The dust container of a cleaning robot is opened at every bag change and must then seal again under suction. This part seals its cover.

Datum: the centre of the container's mouth. Sizes in mm.
- Mouth 280 × 170, corner radius 20. The moulded top around it measures 350 × 228 and is not perfectly flat.
- Stiffening hollows in the container's walls cut up to 8 into the edges of that top.
- Four round stops, 13 across and 3 high, stand at ±154, ±62. Knobs pull the flat cover, 342 × 220 and 5 thick, of ABS, down on to them.
- Suction is up to 25 kPa when the inlet is blocked.

Needed: 400 a year. Cleaners fit the cover by hand.

Blocked suction presses on the cover with 0.28 × 0.17 × 25,000 = 1,190 N. The four stops limit how far that can crush the seal only close to them. Along the sides they stand 308 mm apart, and half the cover's width, 110 × 5 mm of ABS (2,200 MPa), sags 3 mm there under 384 × 2,200 × 1,146 × 3 / (5 × 308³) = 20 N, while 595 N falls to it. So between the stops the foam itself carries the cover, and is crushed below 3 mm while the inlet is blocked. That presses the seal tighter, but the foam must spring back afterwards. The gasket has to follow this bending and an uneven moulded surface. Soft foam does both under hand-tightened knobs.

It is 4.5 mm thick and the stops hold it at 3 mm beside them, a squeeze of one third. Midway along the sides the foam bows the cover up and is squeezed less while the fan is off; suction draws the cover down again.

The opening repeats the mouth, 280 × 170 mm. Outside it measures 334 × 212 mm, just up to the hollows in the container's edges, so that the seal is as wide as the top allows: 27 mm at the ends and 21 mm along the sides. Four 14 mm holes drop over the stops and locate it without glue. Being flat, it is cut on a steel-rule die.

CAD program (OpenSCAD, mm):

```openscad
// Container gasket.

$fn = 96;

BIN_HALF = 175;
BIN_FRONT = -32;
BIN_REAR = 196;
BIN_MOUTH = [280, 170];
BIN_KNOBS = [154, 62];
FOAM = 4.5;
BIN_GASKET = [2 * BIN_HALF - 16, BIN_REAR - BIN_FRONT - 16];
GASKET_R = 12;
GASKET_HOLE = 14;
MOUTH_R = 20;

module pane(size, radius) {
    offset(r = radius)
        square([size[0] - 2 * radius, size[1] - 2 * radius], center = true);
}

module bin_mouth() {
    pane(BIN_MOUTH, MOUTH_R);
}

module bin_knob_holes() {
    for (u = [-1, 1], v = [-1, 1])
        translate([u * BIN_KNOBS[0], v * BIN_KNOBS[1]])
            circle(d = GASKET_HOLE);
}

linear_extrude(height = FOAM)
    difference() {
        pane(BIN_GASKET, GASKET_R);
        bin_mouth();
        bin_knob_holes();
    }
```
